Holds a pump controller's circuit board and closes the ends of its case. The case lies flat on a mounting plate. Datum: the middle of the face on that plate, with u along the case, v across it and depth d away from the plate.

- Board: 92 × 66 × 1.6 mm, with its lower edge cut back to v = -31 mm from u = 13 mm on to pass the nuts for the lid's screws, M3 fixings on 83 × 29 mm, component face at d = 6.6 mm.
- Lid: a channel 97 mm long and open at both ends. Its flanges leave 70.8 mm between them in v, and its web starts at d = 23 mm.
- The lid's two M3 screws pass through the lower flange at u = 21.5 and 37.5 mm, d = 12 mm.
- Sockets on the board take plugs through both flanges. Each is pushed home by thumb with about 50 N, which must pass from the board to the lid; the lid is held from outside.
- Nothing may stand proud of the face on the plate.
- 1,200 a year.

The tray is a shallow U in 1 mm aluminium 5052-H32, laser cut and bent, with no tool to pay for. Its floor lies on the mounting plate, and two ends fold up to close the channel.

The ends are 70.2 mm high and stand between the lid's flanges with 0.3 mm to spare at each. When a plug is pushed in, the force goes through the board into the tray, whose ends can then bear on the opposite flange, so the two lid screws don't carry it alone. The free corners of the ends are chamfered to lead the lid on.

A foot 30 mm wide folds up from the lower edge and lies against the inside of the lid's flange. It has two holes for M3 clinch nuts, which take the lid's screws in sheet too thin to tap.

Four more holes in the floor, on 83 × 29 mm, take pressed-in standoffs for the board. They sit flush, so the face on the plate stays flat.

CAD program (OpenSCAD, mm):

```openscad
// Case tray. Its ends stand between the lid's flanges, and pass the plugs' forces on to them.
//
// Origin at the brief's datum: u is Y, v is Z with the lower flange at -Z, and depth d runs toward -X.

$fn = 96;

CLINCH_HOLE = 4.2;  // M3
PLATE_X = 22;  // inner face
CASE_T = 1;  // also the inside radius of the tray's bends
CASE_X = -2;
CASE_Y = [170, 267];
CASE_H = 72.8;
TRAY_PLAY = 0.3;
TRAY_FOOT_Y = [233, 263];
TRAY_FOOT_X = 3;
LID_SCREWS = [[10, 240], [10, 256]];
BOARD_HOLES = [83, 29];
CASE_W = PLATE_X - CASE_X;
CASE_L = CASE_Y[1] - CASE_Y[0];
CASE_MID = (CASE_Y[0] + CASE_Y[1]) / 2;

t = CASE_T;
side = CASE_T - CASE_W;
low = CASE_T - CASE_H / 2;
foot = [for (y = TRAY_FOOT_Y) y - CASE_MID];
top = -low - TRAY_PLAY;
eps = 0.01;

// The section of a strip bent around the inside of an outline.
module bent() {
    difference() {
        offset(r = 2 * t) offset(delta = -2 * t) children();
        offset(r = t) offset(delta = -2 * t) children();
    }
}

// A box between two values on each axis.
module block(x, y, z) {
    translate([x[0], y[0], z[0]])
        cube([x[1] - x[0], y[1] - y[0], z[1] - z[0]]);
}

// The tray's back and its two ends, with chamfered corners.
module channel() {
    intersection() {
        translate([0, 0, -top - 1])
            linear_extrude(2 * top + 2)
                bent()
                    translate([2 * side, -CASE_L / 2])
                        square([-2 * side, CASE_L]);
        translate([0, CASE_L / 2 + 1, 0])
            rotate([90, 0, 0])
                linear_extrude(CASE_L + 2)
                    polygon([
                        [side + t, -top], [1, -top], [1, top],
                        [side + t, top], [side, top - t], [side, t - top]
                    ]);
    }
}

module foot_strip() {
    translate([0, foot[1], 0])
        rotate([90, 0, 0])
            linear_extrude(foot[1] - foot[0])
                intersection() {
                    bent()
                        translate([2 * side, low])
                            square([-2 * side, CASE_H]);
                    translate([TRAY_FOOT_X - PLATE_X, low - 1])
                        square([PLATE_X - TRAY_FOOT_X + 1, 3 * t + 1 + eps]);
                }
}

difference() {
    union() {
        difference() {
            channel();
            block([-t - eps, eps], [foot[0] - t, foot[1] + t], [low, low + 3 * t]);
        }
        foot_strip();
    }

    for (y = [-1, 1], z = [-1, 1])
        translate([-t - eps, y * BOARD_HOLES[0] / 2, z * BOARD_HOLES[1] / 2])
            rotate([0, 90, 0])
                cylinder(d = CLINCH_HOLE, h = t + 2 * eps);

    for (p = LID_SCREWS)
        translate([p[0] - PLATE_X, p[1] - CASE_MID, low - eps])
            cylinder(d = CLINCH_HOLE, h = t + 2 * eps);
}
```
